A window cleaning robot holds on by suction under its floor, and each of its two belts reaches the glass through a window in that floor. We need a seal between the floor and the foot of the track unit that stands over the window, 100,000 a year. From the window's centre, the window is 21.4 x 110 mm; the foot is a rectangular wall, 23 x 116.4 mm inside and 27 x 120.4 mm outside, and screws hold it 1.2 mm above the floor. Pulley flanges 20.4 mm apart over their outer faces turn within the window, with 0.2 mm of end play each way. The seal works against up to 4,000 Pa, in damp air, and stays shut for the product's life.

With 4,000 Pa to hold and a plastic foot that won't be perfectly flat, the seal must be soft more than strong. A soft closed-cell EPDM foam does that without bending the floor; open cells would let air through and soak up water. A flat frame can be cut on a steel-rule die at very little tooling cost.

The sheet is 2 mm thick. In the 1.2 mm gap it is squeezed by 40%, enough to follow unevenness in both faces.

The opening is 22.4 x 110 mm, as long as the window but 0.5 mm wider on each side. One that repeats the window's 21.4 mm would leave the pulley flanges 0.5 mm on each side, and 0.3 mm at the end of their play. That is too little: a die-cut frame stuck down by hand can sit about 0.5 mm off, hang over the window's edge and rub on a flange. With the wider opening, a frame that far off ends flush with the window's edge, still 0.3 mm from a flange at the end of its play. The land at the sides reaches 0.3 mm inside the foot's wall. The outside is 27.4 x 121.6 mm. That puts foam under the full 2 mm of the foot's wall, with 0.2 mm to spare at the sides and 0.6 mm at the ends. A frame 0.5 mm off sideways still has foam under at least 1.7 mm of the wall. The land is 2.5 mm wide along the sides and 5.8 mm at the ends. Corners are rounded, 2 mm outside and 1 mm inside.

CAD program (OpenSCAD, mm):

```openscad
// Track gasket.

$fn = 96;

WELL_R = 17.9;
BELT_CENTRES = 80;
BELT_STRETCH = 0.6;
AXLE_X = (BELT_CENTRES + BELT_STRETCH) / 2;
GASKET_T = 2;
WINDOW_HALF = [10.7, 55];
LAYING_PLAY = 0.5;  // stuck down by hand this far off, the frame still clears the pulley flanges
eps = 0.01;

module rounded_rectangle(size, radius) {
    offset(r = radius)
        square([size[0] - 2 * radius, size[1] - 2 * radius], center = true);
}

x = WINDOW_HALF[0] + 3;
y = AXLE_X + WELL_R + 2.6;

difference() {
    linear_extrude(height = GASKET_T)
        rounded_rectangle([2 * x, 2 * y], 2);
    translate([0, 0, -eps])
        linear_extrude(height = GASKET_T + 2 * eps)
            rounded_rectangle([2 * (WINDOW_HALF[0] + LAYING_PLAY), 2 * WINDOW_HALF[1]], 1);
}
```
